A motor's encoder has its own bearings and rides on the end of the shaft; its case must be kept from turning, yet follow the shaft's run-out of 0.05 mm at up to 7,000 rpm. Seen along the axis, the case has two M2.5 threads at (0, ±11.3) mm, on pads 0.8 mm high that lie against the part's rear face. The motor's housing has two at (12.5, 16.6) and (−12.5, −16.6) mm, on seats against its front face, and the encoder's 9 mm shaft turns through the middle. The part must hold the case with at least 150 N m/rad and put no more than 2.5 N on the encoder's bearings; 5,000 are needed a year.

Stiff in rotation but soft sideways calls for leaves that bend across the axis and are pulled or pushed lengthwise by a torque. All of them fit in one flat piece, stamped from 0.3 mm stainless 301 spring strip.

- Two long leaves, 0.9 mm wide, run along y from the housing's screws. Two short ones, 0.6 mm wide, run along x from the encoder's.
- They meet at two opposite corners, which a 2 mm strut joins. Its eye, 10 mm in bore, clears the turning shaft by 0.5 mm all round.
- The long leaves let the case move along x, the short ones along y. I estimate 5 and 32 N/mm, so 0.05 mm of run-out puts at most 1.6 N on the bearings.
- Round the axis the estimate is 210 N m/rad. Stress in a leaf is about 250 MPa, modest for spring-hard 301; a run at full speed has to confirm its life.
- Inner corners are rounded by 0.3 mm, since cracks would start there.

CAD program (FreeCAD, mm):

```python
"""Torque arm. Stiff round the axis only, 210 N m/rad. Across it the leaves give with 5 and 32 N/mm: 0.05 of run-out puts 1.6 N on the encoder's bearings and 250 MPa in a leaf."""

import FreeCAD as App
import Part
from FreeCAD import Vector
from math import acos, cos, degrees, radians, sin

edge_break = 0.3
m25_clear = 2.9
arm_t = 0.3
arm_screw_r = 20.8
arm_angle = 7.5
arm_pad_d = 4.8
encoder_screw_r = 11.3
arm_id, arm_od, strut_w, long_leaf_x, long_leaf_w, short_leaf_w = 10, 15.4, 2, 12.5, 0.9, 0.6
arm_turn = arm_angle - degrees(acos(long_leaf_x / arm_screw_r))


def polar(r, angle):
    return Vector(r * cos(radians(angle)), r * sin(radians(angle)), 0)


def two(angle, r):
    """Two places, opposite each other."""
    return [polar(r, angle + 180 * k) for k in range(2)]


def arm_holes():
    """In the torque arm's own frame: the two holes on the encoder, then the two on the housing."""
    return two(90, encoder_screw_r) + two(arm_angle - arm_turn, arm_screw_r)


def slot(center_distance, width, height):
    x, r = center_distance / 2, width / 2
    wire = Part.Wire([
        Part.LineSegment(Vector(-x, -r, 0), Vector(x, -r, 0)).toShape(),
        Part.Arc(Vector(x, -r, 0), Vector(x + r, 0, 0), Vector(x, r, 0)).toShape(),
        Part.LineSegment(Vector(x, r, 0), Vector(-x, r, 0)).toShape(),
        Part.Arc(Vector(-x, r, 0), Vector(-x - r, 0, 0), Vector(-x, -r, 0)).toShape(),
    ])
    return Part.Face(wire).extrude(Vector(0, 0, height))


def torque_arm_outline():
    """Two long leaves along y lead to the housing, two short ones along x to the encoder; a strut with an eye for the shaft joins their corners."""
    corner, reach = Vector(long_leaf_x, -encoder_screw_r, 0), arm_holes()[2].y
    eye = Part.makeCylinder(arm_od / 2, arm_t)
    strut = slot(2 * corner.Length - strut_w / 2, strut_w, arm_t)
    strut.rotate(Vector(0, 0, 0), Vector(0, 0, 1), -degrees(acos(long_leaf_x / corner.Length)))
    pads = [Part.makeCylinder(arm_pad_d / 2, arm_t, p) for p in arm_holes()]
    leaves = [
        Part.makeCylinder(strut_w / 2 - edge_break, arm_t, corner),
        Part.makeBox(long_leaf_w, reach + encoder_screw_r, arm_t, corner - Vector(long_leaf_w / 2, 0, 0)),
        Part.makeBox(long_leaf_x, short_leaf_w, arm_t, corner - Vector(long_leaf_x, short_leaf_w / 2, 0)),
    ]
    leaves += [s.rotated(Vector(0, 0, 0), Vector(0, 0, 1), 180) for s in leaves]
    return eye.multiFuse([strut] + pads + leaves).removeSplitter()


holes = [Part.makeCylinder(arm_id / 2, arm_t)]
holes += [Part.makeCylinder(m25_clear / 2, arm_t, p) for p in arm_holes()]
arm = torque_arm_outline().cut(holes)

result = arm
Part.show(result)
```
